In the head of a brick clamp, pairs of guide tubes lie side by side, 20 mm apart, and hang under a cross tube. Their ends stick out and need support in the gap between them.

Use the head's centre and the guide tubes' top face as datum. The cross tube stands on that face, 80 mm high, and its outer face is 265 mm from the centre. The guide tubes are 60 mm high and end at 505 mm. A strap binds their mouths from 467 mm outward.

The jaw's slide presses on a tube with up to 28 kN, up or down, at up to 447 mm from the centre. Plates on the tubes' outer flanks help, but don't rely on them. There are four such places a head and 40 heads a year.

The load bends the overhang most at the cross tube: 28 kN × 182 mm = 5.1 kNm. A tapered plate suits that.

I make it 20 mm thick, so it fills the gap and can be welded to both tubes. It reaches 35 mm down between them and rises 75 mm against the cross tube, 5 mm short of its top. At that end it is 110 mm deep, but the lowest 35 mm lie below the cross tube, whose corners are also rounded by 16 mm. That leaves 48 mm of flat face to weld to, and 20 × 48²/6 = 7.7 cm³ would see 664 MPa, so the plate can't carry everything alone. It needs the guide tubes, which run on under the cross tube. The plate pulls or pushes 40 mm above their top and they push or pull back below it, so it sees at most 5.1 kNm / 40 mm = 128 kN, which is 133 MPa on 20 × 48 mm.

From there its top edge slopes down to the tubes' top at 460 mm, 7 mm short of the strap. It is laser cut from S355, which needs no further work before welding.

CAD program (CadQuery, mm):

```python
"""Mid gusset, lying flat: x runs outward from the head's centre, y up from the guide tubes' top face."""

import cadquery as cq

guide_h = 60
guide_z = 845
guide_top = guide_z + guide_h / 2
mid_t = 20
cross_w, cross_y = 80, 225
cross_out = cross_y + cross_w / 2
side_low = 840
gusset_top = 950
gusset_tip = 460

GUSSET_HORN = [(gusset_tip, side_low - guide_top), (gusset_tip, 0), (cross_out, gusset_top - guide_top)]

result = (
    cq.Workplane("XY")
    .polyline([*GUSSET_HORN, (cross_out, side_low - guide_top)])
    .close()
    .extrude(mid_t / 2, both=True)
)
```
